Background: the last web of a small hand-turned crank joins the final crankpin to a tail journal. Nothing is driven from this end. Datum: the back face on the crank axis, z towards the crank.

Requirements:
- Crankpin 9.5 mm off the axis: 3.8 mm rod, its end 2.8 mm over a flat 4.75 mm long that looks towards the axis. The flat's shoulder must stop at z = 5.45.
- Tail journal: 7.2 mm, stopping on the back face, with a 4.7 mm end that passes through.
- A loose spacer, 8.8 mm wide, turns on the crankpin from z = 3.45; its end is bored 6.8 mm wide and 3.8 mm deep.
- A fixed wall stands 1.1 mm behind.
- Radial load 5 N at the journal, which bends the crankpin's joint with 40 N mm.
- 20 a year, indoors.

Since no torque leaves through the tail, its seat can be a plain round hole, reamed to 4.9 mm for glue. Only the crankpin needs a key.

The loads are small. Prising the pin's joint with 40 N mm gives 6 × 40 / (3.8 × 4.75²) = 2.8 MPa, so PLA is ample. The disc prints flat on its back, 18 mm across and 2.2 mm thick.

That thickness is too little to hold a pin straight. A 7.8 mm lobe therefore rises to 3.45 mm, where the spacer runs, and a 6.2 mm boss adds 2 mm inside the spacer's bore. The D-shaped socket is broached through both, and the boss's face stops the pin's shoulder. A 1 mm port from the rim lets in thin glue once the pin is home. Three 3.5 mm holes surround the centre.

The model, in CadQuery:

```python
"""Rear disc. No torque leaves it, so the tail shaft's seat is round."""

import cadquery as cq

PITCH = 26
PAIRS = 4
THROW = 9.5
RUN_HOLE, RUN_PLAY = 4, 0.2  # big ends and spacers, reamed for drawn steel rod
KEY_GAP = 0.02  # a push fit in a broached socket
GLUE_GAP = 0.2  # between two printed faces, for epoxy
END_FLOAT = 0.4  # across the front wall, given by the drive shaft's shoulders
LEAD_IN = 0.3
PIN_D, PIN_OVER_FLAT = RUN_HOLE - RUN_PLAY, 2.8
WALL_T = 3
WALL_OVERHANG = 17  # the front wall's outer face, beyond the first bore's axis
RIB_LOW_T = 0.5
PAD_T = 0.3  # a thrust face inside the front wall, at the crank's other end
WEB_T = 4.5
COLLAR_D, COLLAR_T = 7.8, 0.7  # round the foot of each boss: the spacer runs against it
BOSS_D = 6.2
BOSS_L = 2
PORT_D, PORT_Z = 1, 1.7  # shavings are blown out through it, and it takes thin cyanoacrylate once the crankpin is home
DISC_D, DISC_T, DISC_LOBE_D, DISC_BLEND, DISC_ROUND = 18, 2.2, COLLAR_D, 2, 0.6
DISC_HOLES, DISC_HOLE_D, DISC_HOLE_CIRCLE = 3, 3.5, 10
SHAFT_END_D = 4.7
BORE_Y = [(k - (PAIRS - 1) / 2) * PITCH for k in range(PAIRS)]
WALL_OUTER = BORE_Y[-1] + WALL_OVERHANG
WALL_INNER = WALL_OUTER - WALL_T
RIB_FACE = WALL_INNER - RIB_LOW_T
FRONT_DISC_BACK = RIB_FACE - PAD_T - END_FLOAT / 2
REAR_DISC_BACK = FRONT_DISC_BACK + RIB_LOW_T
WEB_GAP = PITCH - WEB_T
COLLAR_GAP = WEB_GAP - 2 * COLLAR_T
REAR_LOBE_T = REAR_DISC_BACK - BORE_Y[-1] - COLLAR_GAP / 2
TAIL_SEAT_D = SHAFT_END_D + GLUE_GAP
PIN_KEY = (PIN_D, PIN_OVER_FLAT)


def key_section(key, gap):
    """The socket for a flatted end of a crankpin or of the drive shaft, with its flat toward +X."""
    diameter, over_flat = key
    return (
        cq.Sketch()
        .circle((diameter + gap) / 2)
        .push([(over_flat + gap / 2, 0)])
        .rect(diameter, 2 * diameter, mode="s")
        .reset()
    )


def key_socket(key, depth):
    """What a keyed socket takes away, from its mouth at Z = 0 up to that depth, with a lead-in."""
    section = key_section(key, KEY_GAP)
    mouth = key_section(key, KEY_GAP + 2 * LEAD_IN)
    lead_in = (
        cq.Workplane("XY")
        .placeSketch(mouth, section.moved(cq.Location((0, 0, LEAD_IN))))
        .loft(ruled=True)
    )
    return cq.Workplane("XY").placeSketch(section).extrude(depth).union(lead_in)


def disc_blank(lobe_t):
    """The web at an end of the crank, with a through socket for its crankpin. Its back, at Z = 0, faces the end wall."""
    boss_face = lobe_t + BOSS_L
    socket = key_socket(PIN_KEY, boss_face).rotate((0, 0, 0), (0, 1, 0), 180).translate((THROW, 0, boss_face))
    lobe = cq.Workplane("XY").center(THROW, 0).circle(DISC_LOBE_D / 2).extrude(DISC_T)
    collar = cq.Workplane("XY", origin=(THROW, 0, LEAD_IN)).circle(DISC_LOBE_D / 2).extrude(lobe_t - LEAD_IN)
    boss = (
        cq.Workplane("XY", origin=(THROW, 0, lobe_t))
        .circle(BOSS_D / 2)
        .extrude(BOSS_L)
        .faces(">Z")
        .edges()
        .chamfer(LEAD_IN)
    )
    port = cq.Workplane("YZ", origin=(THROW, 0, PORT_Z)).circle(PORT_D / 2).extrude(DISC_LOBE_D)
    return (
        cq.Workplane("XY")
        .circle(DISC_D / 2)
        .extrude(DISC_T)
        .union(lobe)
        .edges("|Z")
        .filter(lambda e: abs(e.Center().y) > 1)
        .fillet(DISC_BLEND)
        .faces(">Z")
        .edges()
        .fillet(DISC_ROUND)
        .faces("<Z")
        .edges()
        .chamfer(LEAD_IN)
        .union(collar)
        .union(boss)
        .cut(socket)
        .cut(port)
    )


holes = (
    cq.Workplane("XY")
    .polarArray(DISC_HOLE_CIRCLE / 2, 180, 360, DISC_HOLES)
    .circle(DISC_HOLE_D / 2)
    .extrude(DISC_T)
)
result = (
    disc_blank(REAR_LOBE_T)
    .cut(holes)
    .faces("<Z")
    .workplane(origin=(0, 0, 0))
    .cskHole(TAIL_SEAT_D, TAIL_SEAT_D + 2 * LEAD_IN, 90, depth=DISC_T)
)
```
